Our manned multicopter has 50 mm round beams that carry its rotors. I need one half of the clamp that grips them, and the same piece must work in two places: where a removable arm plugs into a beam, and where a beam is held to a hull post.

The other half is another engineer's. It has a 50 mm bore, and its face stops 0.5 mm short of the tube's centre line. Two M8 bolts come through it, 42 mm either side of that line, and reach 13 to 14 mm past its face. There is no access for nuts on your side.

The beam has a 4.1 mm hole facing you, 7 mm to one side of the clamp's middle. A 4 x 10 mm dowel fixed in your part must enter it by 4 mm.

If only one side's rotors pull, the beam presses toward one of the two bolts with 5.1 kN. Outdoors. Eight per craft, 800 a year.

With no access for nuts, the ears themselves are tapped M8. They are 12 mm thick, one and a half diameters of thread, in 6061-T6.

My face also stops 0.5 mm short of the tube's centre, so a 1 mm gap remains and the bolts always squeeze the tube rather than close the joint. The half is 28 mm wide. Even if it took all of the 5.1 kN, the pressure on the 23 x 28 mm of bore that faces the load would be about 8 MPa, gentle on a thin tube.

The ring is 6 mm thick, with 5.5 mm fillets where it runs into the ears, since bolt tension bends it there. The bore's edges along the split are rounded to 1.5 mm so they don't score the beam.

The dowel is pressed into a 3.98 mm hole, 7 mm off the middle. Turning the piece round moves the dowel to the other side, so one piece suits holes on either side of the middle. The profile is milled, then drilled, tapped and anodised.

The part in FreeCAD (millimetres):

```python
"""Collar half."""

import FreeCAD as App
import Part
from FreeCAD import Vector

M8_HOLE = 9
ARM_D = 50
COLLAR_W, COLLAR_WALL, EAR_T, EAR_R, COLLAR_BOLT, COLLAR_FILLET, SPLIT = 28, 6, 12, 53, 42, 5.5, 0.5
PIN_X = 7
PIN_SEAT = 3.98
FORE, SIDES = Vector(0, 1, 0), (1, -1)

COLLAR_R = ARM_D / 2 + COLLAR_WALL


def upright_edges(shape):
    return [e for e in shape.Edges if e.BoundBox.ZLength > COLLAR_W / 2]


threaded = True

base = Vector(0, 0, -COLLAR_W / 2)
ears = Part.makeBox(2 * EAR_R, 2 * (SPLIT + EAR_T), COLLAR_W, base + Vector(-EAR_R, -SPLIT - EAR_T, 0))
collar = Part.makeCylinder(COLLAR_R, COLLAR_W, base).fuse(ears).removeSplitter()
collar = collar.makeFillet(COLLAR_FILLET, [
    e for e in upright_edges(collar)
    if abs(e.CenterOfMass.x) < COLLAR_R and e.CenterOfMass.y > SPLIT
])
collar = collar.cut(Part.makeCylinder(ARM_D / 2, COLLAR_W, base))
collar = collar.cut(Part.makeBox(4 * EAR_R, 2 * EAR_R, COLLAR_W, base + Vector(-2 * EAR_R, SPLIT - 2 * EAR_R, 0)))
collar = collar.makeFillet(1.5, [
    e for e in upright_edges(collar)
    if e.CenterOfMass.y < 2 * SPLIT or abs(e.CenterOfMass.x) > COLLAR_BOLT
])  # also the bore's lead-in

for s in SIDES:
    bolt_r = 4 if threaded else M8_HOLE / 2  # M8
    collar = collar.cut(Part.makeCylinder(bolt_r, EAR_T + 2, Vector(s * COLLAR_BOLT, SPLIT - 1, 0), FORE))
if threaded:
    pin_base = Vector(0, COLLAR_R - 2 * COLLAR_WALL, PIN_X)
    collar = collar.cut(Part.makeCylinder(PIN_SEAT / 2, 3 * COLLAR_WALL, pin_base, FORE))

result = collar
Part.show(result)
```
